The spring balancer of a robot arm is a closed iron cylinder with a 100 mm opening in its rear end. Fitters use the opening during assembly; afterwards this part shuts it.

- The end face is flat and 162 mm across.
- Four M8 threads lie on a 128 mm circle. Four M12 threads lie on the same circle, halfway between them. They are used only in assembly and must then be kept clean.
- A rod moves along the axis inside. At the end of its travel it stops 5 mm short of the end face.
- The springs push on other parts, and the cylinder breathes through holes of its own, so neither force nor pressure acts here.
- Chips and coolant fall on it. One each on 3,000 robots a year.

Nothing pushes on this cover; it has only to keep dirt out of the opening and the threads. The rod comes within 5 mm of the face, so the inside stays flat, with no spigot or dished centre.

I make it a disc, laser-cut from 6 mm S235. At 156 mm across it reaches 8 mm beyond the M12 threads, which end 70 mm from the axis, and stays 3 mm inside the edge of the face all round. Four 9 mm holes on the 128 mm circle take the M8 screws. The M12 threads get no holes, so the disc itself covers them.

A pressed sheet cap would be lighter, but it would need a tool for a part that the laser cuts in one pass. The disc is then painted.

The part in CadQuery (millimetres):

```python
"""Balancer cap."""

import math
import cadquery as cq


def polar(r, angle, about=(0, 0)):
    return about[0] + r * math.cos(math.radians(angle)), about[1] + r * math.sin(math.radians(angle))


def ring(d, count, first=0, about=(0, 0)):
    return [polar(d / 2, first + 360 * k / count, about) for k in range(count)]


CLEAR = {4: 4.5, 5: 5.5, 6: 6.6, 8: 9, 10: 11, 12: 13.5, 16: 17.5, 20: 24}  # ISO 273
CAP_TAPS = ring(128, 4, 45)
REAR_CAP = (156, 6)

result = (
    cq.Workplane("XY")
    .circle(REAR_CAP[0] / 2)
    .pushPoints(CAP_TAPS)
    .circle(CLEAR[8] / 2)
    .extrude(REAR_CAP[1])
)
```
